This is the swinging arm of a footballer in a shadow play, seen only as an outline. It turns through about 48° on a brass sleeve at the shoulder: 7 mm across, with 6.6 mm of length between a flange behind and a washer in front.

Take the shoulder as datum, right and up. An M5 screw at (13, -21) joins the arm to the rod that moves it; its head is behind the arm and its thread points forward. The hand hangs about 50 mm below the shoulder and passes over a pin and one rod end on the body, whose tips are 3.0 mm or more behind the flange's face. It must not touch them, although the weight on the front of that screw makes the arm lean back.

A visitor may catch the hand, which then takes about 60 N sideways. Dry room. Two a year.

Lean is the problem here, so the pivot hole matters more than the outline. With a 7.2 mm hole in 6 mm plywood the arm can lean by 0.2 / 6, or 1.9°. At the fingertips, 53 mm out, that is 1.8 mm, which leaves 1.2 mm to the rod end, and less in thin plywood. The outline is laser-cut, but this hole is drilled in a jig to keep it that close and square. Plywood of 6 mm also leaves 0.6 mm of end float on the sleeve.

The arm is bent at the elbow, so that it reads as a runner's. The M5 head is sunk into the back and leaves nothing standing out towards the body.

The forearm is the weak spot, at about 6.6 mm wide. With 60 N on the hand and a 19 mm lever it sees 60 × 19 / (6 × 6.6² / 6) = 26 N/mm². It should hold, but it will crack first, and it is cheap to cut again.

CAD program (CadQuery, mm):

```python
"""Runner arm."""

from math import tan
import cadquery as cq

THIN = 6
SHOULDER = (206, 936)
ARM_PIN = (219, 915)
LIMB_RUN = 0.2  # play of the drilled pivot hole on its sleeve: close, so that the hand cannot lean back on to the pin and the rod end
LIMB_SLEEVE_D = 7
ARM = [(-4, 8), (4, 9), (10, 1), (17, -10), (23, -22), (17, -31), (6, -29), (2, -18), (-3, -11), (-14, -13), (-24, -15), (-19, -25),
       (-11, -35), (-6, -39), (-4, -47), (-7, -53), (-11, -50), (-14, -42), (-25, -28), (-36, -12), (-35, -6), (-20, 0)]
CLEAR = {3: 3.4, 4: 4.5, 5: 5.5, 6: 6.6}
SINK = {3: 6.7, 4: 9, 5: 11.2, 6: 13.4}  # ISO 10642 heads


def less(a, b):
    return a[0] - b[0], a[1] - b[1]


def drawn_outline(points, slack=0.7):
    """A freehand outline through these corners: each is rounded by an arc that passes within `slack` of it."""
    corners = [cq.Vector(x, y) for x, y in points]
    arcs = []
    for before, corner, after in zip(corners[-1:] + corners, corners, corners[1:] + corners[:1]):
        come, go = corner - before, after - corner
        turn = come.getAngle(go)
        if turn > 0.02:
            reach = min(0.46 * come.Length, 0.46 * go.Length, slack / tan(turn / 4))
            come, go = come.normalized(), go.normalized()
            arcs.append((corner - come * reach, corner + (go - come).normalized() * (reach * tan(turn / 4)), corner + go * reach))
    last = arcs[-1][2]
    outline = cq.Workplane("XY").moveTo(last.x, last.y)
    for start, middle, end in arcs:
        outline = outline.lineTo(start.x, start.y).threePointArc(middle, end)
    return outline.close()


pin = less(ARM_PIN, SHOULDER)

result = (
    drawn_outline(ARM)
    .extrude(THIN)
    .faces(">Z")
    .workplane(origin=(0, 0, 0))
    .hole(LIMB_SLEEVE_D + LIMB_RUN)
    # the countersunk head lies in the underside
    .faces("<Z")
    .workplane(origin=(pin[0], pin[1], 0))
    .cskHole(CLEAR[5], SINK[5], 90)
)
```
